Each drive wheel of our service robot hangs on a trailing arm, pressed down by a coil spring on the arm's back. I need the piece that holds the spring's upper end and stops the arm at the top of its travel.

Heights count from the chassis plate's top face, on the spring's axis. The plate is 8 mm thick, with a 5.5 mm hole on that axis. The arm lies from 8 to 28 mm, with an 11.5 mm hole for your piece. It swings about a line 70 mm ahead and 15 mm up, on blocks held by M6 screws in 6.6 mm holes in the plate. At full rise, 5.5 degrees, the hole's upper edge has moved 1.6 mm toward that line. The arm must stop there, when its back has risen 7.5 mm at a point 7.5 mm behind the axis.

The spring is 22 mm outside and 15.6 inside, and 36 mm long as fitted. It pushes with 180 N at rest. Spring and stop together reach about 700 N upward. We build 100 a year, for dry and mopped indoor floors.

One stepped pin can do all three jobs: guide the spring, hold it down and stop the arm. It is round throughout, so it is turned from C45 bar and blackened.

The hole's edge comes within 5.75 − 1.6 = 4.15 mm of the axis, and the lower shank is 8 mm in diameter at its foot, round the screw's thread. At that size all the way up it would clear the arm by only 0.15 mm, but the M5 screw lets the post sit 0.25 mm off the axis in its 5.5 mm hole, and the M6 screws let the arm's pivot sit 0.3 mm off its line: a plain shank could foul the arm by 0.25 + 0.3 − 0.15 = 0.4 mm short of full rise. So the shank is necked to 6.5 mm from 13 mm up to the shoulder, which leaves 4.15 − 3.25 − 0.25 − 0.3 = 0.35 mm with both plays against it. At 35.5 mm the shank steps out to 15 mm. That shoulder is the bump stop, 7.5 mm above the resting arm, and the same diameter guides the spring with 0.3 mm of room all round. At 64 mm a head of 22 mm diameter, 3 mm thick, covers the spring's end.

The post drops in from above through spring and arm, and an M5 screw from below pulls it onto the plate. The weakest section is the 6.5 mm neck, though it is solid. If all 700 N pressed on the stop's edge, 7.5 mm off the axis, it would see about 195 MPa in bending and 21 in tension, which C45 carries. The shank round the thread would see about 123 and 23, which C45 carries easily.

The part in OpenSCAD (millimetres):

```openscad
// Spring post. Stands on the chassis and passes through the swing arm. Its head holds the spring down, and its shoulder is the bump stop.

$fn = 96;
eps = 0.01;

CHASSIS_Z = 86;
CHASSIS_T = 8;
FLOOR_Z = CHASSIS_Z + CHASSIS_T;
SWING_TOP = 122;
SPRING_D = 22;
SPRING_FITTED = 36;
POST_D = 8;
POST_GUIDE = 15;
BUMP_GAP = 7.5;  // the arm rises this far to the shoulder of the spring's post
POST_NECK_D = 6.5;
POST_NECK_Z = 13;  // from above the thread up to the shoulder, clear of the risen arm's hole
HEAD_T = 3;

// ISO4762 M5x16
SCREW_D = 5;
SCREW_LENGTH = 16;
PITCH = 0.8;

shoulder = SWING_TOP + BUMP_GAP - FLOOR_Z;
head = SWING_TOP + SPRING_FITTED - FLOOR_Z;
guide = POST_GUIDE / 2;
rim = SPRING_D / 2;

// A thread up from z = 0 that ends 2 pitches past the screw's tip, with the tap drill beyond.
module tapped_hole(d, length, grip, p) {
    end = length + 2 * p - grip;
    translate([0, 0, -eps])
        cylinder(d = d, h = end + eps);
    translate([0, 0, -eps])
        cylinder(d = d - p, h = end + 2 * p + eps);
}

module post() {
    difference() {
        rotate_extrude()
            polygon([
                [0, 0],
                [POST_D / 2, 0],
                [POST_D / 2, POST_NECK_Z],
                [POST_NECK_D / 2, POST_NECK_Z],
                [POST_NECK_D / 2, shoulder],
                [guide, shoulder],
                [guide, head],
                [rim, head],
                [rim, head + HEAD_T],
                [0, head + HEAD_T]
            ]);
        tapped_hole(SCREW_D, SCREW_LENGTH, CHASSIS_T, PITCH);
    }
}

post();
```
